The right knee drive of an exoskeleton needs a cover that also telescopes into the thigh's cover. Datum: knee axis; x forward, y up, z outward from the leg's inner face.

- Gearcase: 66 mm wide, up to y = 101, top face at z = 46.5. M3 screws come up through it at (-28.5, 29) and (29, 50.5).
- A spinning motor bell, 42.8 mm across, at (1, 79), reaches z = 73.2. Loose wires lie on its knee side.
- The cover's edge rests on a pan at z = 11.5.
- The thigh's cover is 73 mm wide and 59 mm high inside. Its end moves between y = 107 and 207.
- At full bend the shank's cover comes to 49 mm behind the axis at y = 13, and to 51 mm at y = 36. Keep 10 mm of finger room.
- Seat an oval trim panel, 46 × 106 mm, and a length scale, 11 × 108 mm.
- 60 a year, no moulds.

One shell does two jobs: a rounded body over the drive and a sleeve above it. The body rises to z = 77, which clears the bell under a 2 mm wall. Its rear edge is 37 mm behind the axis at y = 13 and 39 mm at y = 36, so 12 mm stays open.

The sleeve is 71.8 mm wide with its top at z = 58.4, 0.6 mm inside the thigh's cover. It runs up to y = 218, so 11 mm still overlaps at the longest setting. A raised rim at y = 98 to 106 finishes the step, 1 mm below the other cover at the shortest.

Two columns stand on the gearcase and hold M3 inserts, tied to the walls by ribs. A curved wall, 46 mm inside, stands round the knee side of the bell and keeps wires off it. Recesses 1 mm deep locate panel and scale.

The columns stop short of the roof, and a simple mould could not free them. Sintered PA12 builds it all in one piece, ready to paint.

The model, in build123d:

```python
"""Right knee cover."""

from functools import cache
from math import acos, atan2, cos, degrees, hypot, radians, sin
from build123d import *

RIGHT = -1
ORIGIN = (0, 0)


def polar(radius, angle, centre=ORIGIN):
    return centre[0] + radius * cos(radians(angle)), centre[1] + radius * sin(radians(angle))


def pairs(*points):
    """Each point and its image across the centre line."""
    return [(side * x, y) for x, y in points for side in (1, -1)]


def box_corners(x0, x1, y0, y1, low, high=None):
    """The four corner circles of a rectangle, with radius low at y0 and high at y1."""
    high = high or low
    return [(x0 + low, y0 + low, low), (x1 - low, y0 + low, low), (x1 - high, y1 - high, high), (x0 + high, y1 - high, high)]


def inset(circles, by):
    return [(x, y, r - by) for x, y, r in circles]


STAGES = [dict(module=0.5, pinion=14, wheel=77, shift=0.3), dict(module=0.6, pinion=14, wheel=80, shift=0.3), dict(module=1, pinion=13, wheel=59, shift=0.4)]
MESH_ANGLES = (60, 123, 82)  # from each wheel to its pinion
CENTRES = [s["module"] * (s["pinion"] + s["wheel"]) / 2 for s in STAGES]
SLOW_AXIS = polar(CENTRES[2], MESH_ANGLES[2])
FAST_AXIS = polar(CENTRES[1], MESH_ANGLES[1], SLOW_AXIS)
MOTOR_AXIS = polar(CENTRES[0], MESH_ANGLES[0], FAST_AXIS)
CASE_BASE = 11.5
LID_TOP = 46.5
BOARD_Z = 52.5
COVER_SCREWS = [(-28.5, 29), (29, 50.5)]
WALL, DRIVE_TOP, LINK_TOP, ANKLE_TOP = 2, 77, 61, 64  # wall and thickness across the leg
LINK_HALF = 38.5
KNEE_FOOT = [(0, 0, 36), (10, 73, 31), (28, 93.5, 12), (-30, 93.5, 12)]
KNEE_CROWN = [(0, -1, 24.5), (8, 70, 20), (20, 95.5, 6), (-22, 95.5, 6)]
ANKLE_FOOT = [(0, 0, 39), (24, 14, 23), (32, 39, 9), (-31, 39, 9)]
ANKLE_CROWN = [(0, 4, 18), (16, 20, 12), (22, 40, 5), (-22, 40, 5)]
RIM = dict(thigh=(98, 106, 73), shank=(42, 49, 63))  # round the foot of each sleeve: from, to, height
SLEEVE_END = dict(thigh=218, shank=172)
INSET_W = 46
INSET_SPAN = 60
TRIM_PLAY = 0.7
SCALE_W, SCALE_L, SCALE_START = 11, 108, dict(thigh=106, shank=52)


def tangent(a, b):
    """The direction, from their centres, in which a taut band leaves circle a and meets circle b."""
    return degrees(atan2(b[1] - a[1], b[0] - a[0]) - acos((a[2] - b[2]) / hypot(b[0] - a[0], b[1] - a[1])))


def outline(circles, z=0):
    """The face inside a taut band led anticlockwise round circles (x, y, radius); a negative radius is a hollow."""
    normals = [tangent(a, b) for a, b in zip(circles, circles[1:] + circles[:1])]
    edges = []
    for k, (x, y, r) in enumerate(circles):
        start, end, after = normals[k - 1], normals[k], circles[(k + 1) % len(circles)]
        sweep = (end - start) % 360 if r > 0 else -((start - end) % 360)
        edges.append(Edge.make_three_point_arc(*[(*polar(r, start + sweep * f, (x, y)), z) for f in (0, 0.5, 1)]))
        edges.append(Edge.make_line((*polar(r, end, (x, y)), z), (*polar(after[2], end, after), z)))
    return Face(Wire(edges))


def slab(circles, z0, z1, mode=Mode.ADD):
    extrude(outline(circles, z0), amount=z1 - z0, dir=(0, 0, 1), mode=mode)


def block(x0, x1, y0, y1, z0, z1, mode=Mode.ADD):
    with Locations(((x0 + x1) / 2, (y0 + y1) / 2, (z0 + z1) / 2)):
        Box(abs(x1 - x0), abs(y1 - y0), abs(z1 - z0), mode=mode)


def boss(d, z0, z1, points=(ORIGIN,), mode=Mode.ADD):
    with Locations(*[(x, y, (z0 + z1) / 2) for x, y in points]):
        Cylinder(d / 2, abs(z1 - z0), mode=mode)


def hole(d, z0, z1, points=(ORIGIN,)):
    boss(d, z0, z1, points, Mode.SUBTRACT)


def slot(width, z0, z1, start, end, mode=Mode.SUBTRACT):
    slab([(*start, width / 2), (*end, width / 2)], z0, z1, mode)


def hand(side):
    if side == RIGHT:
        mirror(about=Plane.YZ, mode=Mode.REPLACE)


def pebble(foot, crown, base, shoulder, top, wall=0):
    """A cover's body: upright on the outline foot to its shoulder, then curving over to the flat crown. With wall, the room inside."""
    sections = []
    for angle in range(0, 91, 15):
        f = 1 - cos(radians(angle))
        circles = [tuple(a + (b - a) * f for a, b in zip(low, high)) for low, high in zip(inset(foot, wall), crown)]
        sections.append(outline(circles, shoulder + (top - wall - shoulder) * sin(radians(angle))))
    with BuildPart() as body:
        loft(sections)
        slab(inset(foot, wall), base - (1 if wall else 0), shoulder)
    return body.part


def link_skin(y0, y1, wall=0):
    """The covers' common section between y0 and y1."""
    with BuildPart() as skin:
        with BuildSketch(Plane.XZ.offset(-y1)):
            with Locations(*pairs((LINK_HALF - 14, LINK_TOP - 18))):
                Ellipse(14 - wall, 18 - wall)
            Rectangle(2 * (LINK_HALF - 14), LINK_TOP - wall, align=(Align.CENTER, Align.MIN))
            Rectangle(2 * (LINK_HALF - wall), LINK_TOP - 18, align=(Align.CENTER, Align.MIN))
        extrude(amount=y1 - y0)
    return skin.part


SLEEVE_GAP = WALL + 0.6
SLEEVE_TOP = LINK_TOP - SLEEVE_GAP


@cache
def sleeved_shell(link):
    """The knee's or the ankle's shell, with the sleeve that slides inside the cover above."""
    foot, crown, shoulder, top, start = (KNEE_FOOT, KNEE_CROWN, 53, DRIVE_TOP, 85) if link == "thigh" else (ANKLE_FOOT, ANKLE_CROWN, 45, ANKLE_TOP, 35)
    y0, y1, height = RIM[link]
    with BuildPart() as rim:
        with BuildSketch(Plane.XZ.offset(-y1)):
            add(outline(box_corners(-LINK_HALF - 3, LINK_HALF + 3, 0, height, 3, 24)))
        extrude(amount=y1 - y0)
        fillet(rim.edges().filter_by(Plane.XZ), 2)
    with BuildPart() as shell:
        add(pebble(foot, crown, 0, shoulder, top))
        add(link_skin(start, SLEEVE_END[link], SLEEVE_GAP))
        add(rim.part)
        add(pebble(foot, crown, 0, shoulder, top, WALL), mode=Mode.SUBTRACT)
        add(link_skin(start, SLEEVE_END[link] + 1, SLEEVE_GAP + WALL), mode=Mode.SUBTRACT)
        block(-60, 60, -60, 300, -1, CASE_BASE, Mode.SUBTRACT)
        slot(SCALE_W + TRIM_PLAY, SLEEVE_TOP - 1, SLEEVE_TOP + 1, (0, SCALE_START[link] + SCALE_W / 2), (0, SCALE_START[link] + SCALE_L - SCALE_W / 2))
    return shell.part


def bell_guard():
    with BuildPart(mode=Mode.PRIVATE) as guard:
        with Locations(MOTOR_AXIS):
            boss(48.8, BOARD_Z + 3, DRIVE_TOP - 1.6)
            hole(46, BOARD_Z, DRIVE_TOP)
            block(-30, 30, -8, 30, BOARD_Z, DRIVE_TOP, Mode.SUBTRACT)
    return guard.part


def inset_recess():
    with BuildPart(mode=Mode.PRIVATE) as recess:
        slot(INSET_W + TRIM_PLAY, DRIVE_TOP - 1, DRIVE_TOP + 1, ORIGIN, (0, INSET_SPAN), Mode.ADD)
    return recess.part


def drive_cover_fittings(flare):
    """Screw columns, the guard that keeps wires off the motor's bell, and the recess for the inset."""
    boss(7.5, LID_TOP, LID_TOP + 16, COVER_SCREWS)
    for x, y in COVER_SCREWS:
        block(x, (35 + flare * y) * (1 if x > 0 else -1), y - 2.5, y + 2.5, LID_TOP, LID_TOP + 10)
    hole(4, LID_TOP, LID_TOP + 8, COVER_SCREWS)
    add(bell_guard())
    add(inset_recess(), mode=Mode.SUBTRACT)


side = RIGHT

with BuildPart() as cover:
    add(sleeved_shell("thigh"))
    hand(side)
    drive_cover_fittings(0.065)

result = cover.part
```
